- Turns the carriage's sensor cable over the top of a forklift's moving inner mast, beside a lifting-chain sheave.
- The cable is 8 mm thick. Its centre must run at a 62 mm radius, like the chain's, so that both pay out alike.
- Datum: the axis, and the inner end of a fixed steel sleeve, 18 mm across and 25 mm long, on which the pulley turns. Washers of 30 mm close both ends.
- The cable's plane is 13.9 mm from that end.
- The sheave, 130 mm across, reaches 4.9 mm past the same end. It has a 52 mm recess round the axis.
- A flat plate lies 75 mm above the axis.
- A 40 N spring keeps the cable tight, but it may go slack for a moment.
- Almost four turns per lift at 11 rpm, dry and without grease.
- 200 a year.

Load and speed are small. Two strands at 40 N put 80 N on an 18 x 24 mm bore, about 0.2 MPa. Acetal runs dry on steel at that, so the pulley needs no bearing. It is turned from rod.

The tread is 116 mm across, which puts the centre of an 8 mm cable at 62 mm. The groove is 9 mm wide at the bottom and 11 mm at the rim, so the cable settles without jamming.

The rims are 140 mm across. They pass 5 mm under the plate, less than the cable's thickness, so a slack cable can't climb out at the top.

At 24 mm the pulley has 1 mm of end play on its sleeve. On the sheave's side a 30 mm hub, 5 mm long, enters the recess and holds the rim off the sheave by 0.1 to 1.1 mm. If they do touch, they turn at the same speed.

CAD program (CadQuery, mm):

```python
"""Cable pulley. Its flanges run so close under the flat plate above that a slack cable can't leave.
The axis is z. z = 0 is the hub's end on the sheave's side, which floats 0 to 1 mm from the sleeve's inner end."""

import cadquery as cq

CHAIN_R = 62


def turned(profile):
    """Revolves (diameter, z) corners about z."""
    return (
        cq.Workplane("XZ")
        .polyline([(d / 2, z) for d, z in profile])
        .close()
        .revolve(360, (0, 0, 0), (0, 1, 0))
    )


PULLEY_W, PULLEY_SLEEVE = 24, (18, 10.5, 25)

tread, rim, bore = 2 * CHAIN_R - 8, 140, PULLEY_SLEEVE[0] + 0.2

result = turned([
    (bore, 0), (30, 0), (30, 5), (rim, 5), (rim, 8), (tread, 9),
    (tread, 18), (rim, 19), (rim, PULLEY_W - 2), (40, PULLEY_W - 2), (40, PULLEY_W), (bore, PULLEY_W),
])
```
